Eight posts per drone, 960 a year, keep two deck plates 60 mm apart and give the parts at the deck's edge something to screw to. Taking the post's outer face at mid-height as datum, either a battery holder or the two body covers fasten to that face with M5 screws 13 mm above and below it, and the post may reach 35 mm back and be 20 mm wide. The worst load is a 13.5 kg battery with its centre 54 mm outside the face, shared by two posts at 3.6 g, when the drone climbs empty at full thrust, in rain and spray.

One post serves both jobs, so it is designed for the battery. Half of 13.5 kg at 3.6 g is 238 N; at 54 mm that is 12.9 N·m, or about 500 N on each of two screws 26 mm apart. That is light work for M5 threads in 6061-T6.

The post is a milled block, 28 × 16 × 60 mm, anodised, with its ends setting the deck spacing. Each end has an M5 thread for a deck screw, and the face has its two, all 12 mm deep.

The depth comes from keeping these threads apart. The face holes run 14.4 mm in with their drill run-out. The end threads sit 21 mm behind the face, which leaves about 4 mm of metal between them.

The model, in build123d:

```python
"""Post. Spaces the plates, and takes the screws of a shell or a pack holder in its face."""

from build123d import *

DOWN = (Align.CENTER, Align.CENTER, Align.MAX)
PITCH = {3: 0.5, 4: 0.7, 5: 0.8, 6: 1, 8: 1.25}  # ISO metric coarse
DECK_GAP = 60
POST_W, POST_DEPTH, POST_SCREW, POST_SIDE, POST_THREAD = 16, 28, 21, 13, 12


def tapped(d, depth):
    """A blind thread down from the current locations, with its core hole three pitches deeper."""
    Cylinder(d / 2, depth, align=DOWN, mode=Mode.SUBTRACT)
    Cylinder((d - PITCH[d]) / 2, depth + 3 * PITCH[d], align=DOWN, mode=Mode.SUBTRACT)


FLIP = Rot(180, 0, 0)
TO_X = Rot(0, 90, 0)


def post_outline():
    with BuildSketch() as outline:
        RectangleRounded(POST_DEPTH, POST_W, 1, align=(Align.MAX, Align.CENTER))
    return outline.sketch


with BuildPart() as post:
    extrude(post_outline(), DECK_GAP / 2, both=True)
    with Locations(*[turn * Pos(-POST_SCREW, 0, DECK_GAP / 2) for turn in (Location(), FLIP)]):
        tapped(5, POST_THREAD)
    with Locations(*[Pos(0, 0, s * POST_SIDE) * TO_X for s in (-1, 1)]):
        tapped(5, POST_THREAD)

result = post.part
```
